Between the motor and the lead screw of a small gripper turns an intermediate shaft, and this is that shaft with its pinion. It runs in two flanged bronze bushes of 2.0 mm nominal bore, each 2.9 mm long, whose flange faces are 8.0 mm apart. At these faces the bores have a 0.3 mm chamfer, 2.6 mm across. Measured up from the lower flange face, a brass gear of 54 teeth, module 0.3, shift −0.3, lies from 2.4 to 5.4 mm with its axis 9.9 mm away. It must turn 4.5 times slower. A driving wheel 2 mm thick, with a 2.60 mm bore, has to sit from 5.7 to 7.7 mm and pass on up to 19 N mm, with speeds up to 4,050 rpm. Quantity: 800 yearly.

A ratio of 4.5 against 54 teeth gives 12. That few teeth would be undercut, so they are shifted by +0.3, which also suits the given centre distance. The root is then only 3.03 mm across. A separate pinion on an axle would have little wall left, so teeth and axle are one piece of 42CrMo4, turned first and then hobbed.

The teeth are 3.6 mm long and overlap the gear by 0.3 mm at each end, which covers the end play. Their upper end is the stop for the wheel. The wheel is pressed on a knurled seat of 2.62 mm, 0.02 mm over its bore.

The journals are 1.96 mm. The upper shoulder is only 2.5 mm across, since the wheel has to pass over it. Above the wheel it would miss the flange face, sink 0.05 mm into the bush's chamfer and run on its edge. So the seat and its shoulder end at 7.6 mm, 0.1 mm below the wheel's upper face, and the wheel itself runs on the flange, outside the chamfer. Any thrust there only pushes it against the teeth. The press fit loses 0.3 mm of its length, which it can spare: 19 N mm is only 15 N at the seat. The shaft can rise 0.3 mm and drop 0.1 mm, 0.4 mm of end play in all, and the teeth still cover the gear's whole width. A 2.8 mm neck below the teeth stays under their root, so the hob can run out.

The part in OpenSCAD (millimetres):

```openscad
// Idler pinion. Pinion and axle in one; the wheel is pressed on its knurled seat, against the teeth.
//
// The solid's z = 0 is the axle's lower end, 2.9 mm below the lower flange face.
// The heights in the constants count from the gripper's underside, 6.9 mm below that face.

$fn = 96;

FLOOR_T = 2.5;
PRESS = 0.02;
RUN = 0.04;
END_PLAY = 0.1;
IDLER_BUSH = [2, 3.5, 2.5, 4.5, 0.4];
MODULE = 0.3;
PRESSURE_ANGLE = 20;
BACKLASH = 0.02;
IDLER_PINION = [12, 0.3];
IDLER_PINION_Z = [9, 12.6];
IDLER_WHEEL_Z = [12.6, 14.6];
IDLER_SEAT_D = 2.6;
IDLER_NECK_D = 2.8;
CAP_T = 4;
LEG_Z = FLOOR_T + CAP_T;
DECK_Z = 15.3;
FLANK_STEPS = 12;

function polar(radius, angle) = radius * [cos(angle), sin(angle)];

function tip_d(gear) = MODULE * (gear[0] + 2 + 2 * gear[1]);

IDLER_FOOT = LEG_Z - IDLER_BUSH[2];

// A solid of revolution about z from its half section [diameter, z].
module turned(points) {
    rotate_extrude()
        polygon([for (p = points) [p[0] / 2, p[1]]]);
}

// Involute teeth, one of them on +x.
module gear_outline(gear) {
    teeth = gear[0];
    shift = gear[1];
    angle = PRESSURE_ANGLE;
    pitch = MODULE * teeth / 2;
    tip = tip_d(gear) / 2;
    base = pitch * cos(angle);
    root = tip - 2.25 * MODULE;
    half_tooth = ((MODULE * (PI / 2 + 2 * shift * tan(angle)) - BACKLASH) / (2 * pitch) + tan(angle)) * 180 / PI - angle;

    function roll(radius) = acos(min(base / radius, 1));
    function flank(radius, side) =
        polar(radius, side * (half_tooth - tan(roll(radius)) * 180 / PI + roll(radius)));

    start = max(base, root - 0.05);
    radii = [for (k = [0 : FLANK_STEPS]) start + (tip - start) * pow(k / FLANK_STEPS, 1.5)];

    circle(root);
    for (i = [0 : teeth - 1])
        rotate(i * 360 / teeth)
            polygon(concat(
                [flank(root - 0.1, -1)],
                [for (r = radii) flank(r, -1)],
                [[tip, 0]],
                [for (k = [FLANK_STEPS : -1 : 0]) flank(radii[k], 1)],
                [flank(root - 0.1, 1)]
            ));
}

IDLER_JOURNAL = IDLER_BUSH[0] - RUN;
IDLER_TOP = DECK_Z + IDLER_BUSH[2];
// The upper shoulder stays 0.1 below the wheel's upper face, which runs on the bush's flange in its place
IDLER_SHOULDERS = [LEG_Z + IDLER_BUSH[4] + END_PLAY, IDLER_WHEEL_Z[1] - 0.1];
IDLER_PROFILE = [
    [0, IDLER_FOOT],
    [IDLER_JOURNAL - 0.4, IDLER_FOOT],
    [IDLER_JOURNAL, IDLER_FOOT + 0.2],
    [IDLER_JOURNAL, IDLER_SHOULDERS[0]],
    [IDLER_NECK_D, IDLER_SHOULDERS[0]],
    [IDLER_NECK_D, IDLER_PINION_Z[1]],
    [IDLER_SEAT_D + PRESS, IDLER_PINION_Z[1]],
    [IDLER_SEAT_D + PRESS, IDLER_SHOULDERS[1] - 0.2],
    [IDLER_SEAT_D - 0.1, IDLER_SHOULDERS[1]],
    [IDLER_JOURNAL, IDLER_SHOULDERS[1]],
    [IDLER_JOURNAL, IDLER_TOP - 0.2],
    [IDLER_JOURNAL - 0.4, IDLER_TOP],
    [0, IDLER_TOP]
];

module pinion() {
    translate([0, 0, -IDLER_FOOT]) {
        turned(IDLER_PROFILE);
        translate([0, 0, IDLER_PINION_Z[0]])
            linear_extrude(height = IDLER_PINION_Z[1] - IDLER_PINION_Z[0])
                gear_outline(IDLER_PINION);
    }
}

pinion();
```
